- Holds a camera mast upright on a robot's console. Users set the mast's height by hand, without tools.
- The mast is a 30 mm tube that slides through the foot and on down through a 30.4 mm hole in the console.
- Console top: 5 mm aluminium, with three M5 threads on a 52 mm circle round that hole.
- Load: in a full-speed wall hit, the 0.65 kg camera pushes sideways with 110 N, 530 mm above the console.
- A hand-knob with an M6 x 14 thread and a 24 mm head is already used elsewhere on the mast.
- A display stands 52 mm from the mast's axis.
- Indoor use; 25 pieces a year.

Everything here is round about the tube, so I turn and bore it from 6061-T6 bar and drill it in a jig.

The hit gives 110 N × 0.53 m = 58 N m. A flange 64 mm across spreads this: when it tips over its rim, the most loaded M5 screw pulls about 0.8 kN, which five millimetres of thread in the console can bear. The flange is 5 mm thick.

The bore is 30.1 mm and 65 mm long, so the tube slides by hand but can lean only 0.1 in 65. That is under 1 mm at the camera.

A body of 42 mm leaves a wall of 6 mm, enough for six turns of the M6 knob. The knob sits 50 mm above the console, where fingers get round it, and presses straight on the tube.

The model, in FreeCAD:

```python
"""Mast foot, upright on the mast's axis. Heights are above the floor the robot stands on; the console's upper face is at z = 1123."""

import math
import FreeCAD as App
import Part
from FreeCAD import Vector

DOWN = Vector(0, 0, -1)
RIGHT = Vector(1, 0, 0)


def polar(r, degrees):
    return r * math.cos(math.radians(degrees)), r * math.sin(math.radians(degrees))


def circle_of(r, count, first=0):
    return [polar(r, first + 360 / count * k) for k in range(count)]


def level(points, z):
    return [Vector(x, y, z) for x, y in points]


CLEARANCE = {3: 3.4, 4: 4.5, 5: 5.5, 6: 6.6}  # ISO 273, medium
EDGE = 0.5  # lead-in chamfer
TOP_T = 5
TOP_Z = 1118
CONSOLE_TOP = TOP_Z + TOP_T
MAST_D = 30
FOOT_SCREWS = circle_of(26, 3, 90)
FOOT_FLANGE_T = 5
FOOT_KNOB_Z = 1173
FOOT_D = 42
FOOT_FLANGE_D = 64
FOOT_TOP = 1188
FLANGE_TOP = CONSOLE_TOP + FOOT_FLANGE_T

base = Vector(0, 0, CONSOLE_TOP)
height = FOOT_TOP - CONSOLE_TOP
flange = Part.makeCylinder(FOOT_FLANGE_D / 2, FOOT_FLANGE_T, base)
socket = Part.makeCylinder(FOOT_D / 2, height, base)
bore = Part.makeCylinder((MAST_D + 0.1) / 2, height + 2, base + DOWN)
piece = flange.fuse(socket).removeSplitter().cut(bore)


def is_outer_corner(edge):
    """Every round edge but the inner corner between flange and socket."""
    if not isinstance(edge.Curve, Part.Circle):
        return False
    at_flange = abs(edge.Curve.Center.z - FLANGE_TOP) < 1e-4
    return not (at_flange and abs(edge.Curve.Radius - FOOT_D / 2) < 1e-4)


piece = piece.makeChamfer(EDGE, [e for e in piece.Edges if is_outer_corner(e)])

# screws
holes = [Part.makeCylinder(CLEARANCE[5] / 2, FOOT_FLANGE_T + 2, p + DOWN, -DOWN) for p in level(FOOT_SCREWS, CONSOLE_TOP)]
# knob, from just outside the socket to 7 deep
holes.append(Part.makeCylinder(6 / 2, 7 + 1, Vector(FOOT_D / 2 + 1, 0, FOOT_KNOB_Z), -RIGHT))

for hole in holes:
    piece = piece.cut(hole)

result = piece
Part.show(result)
```
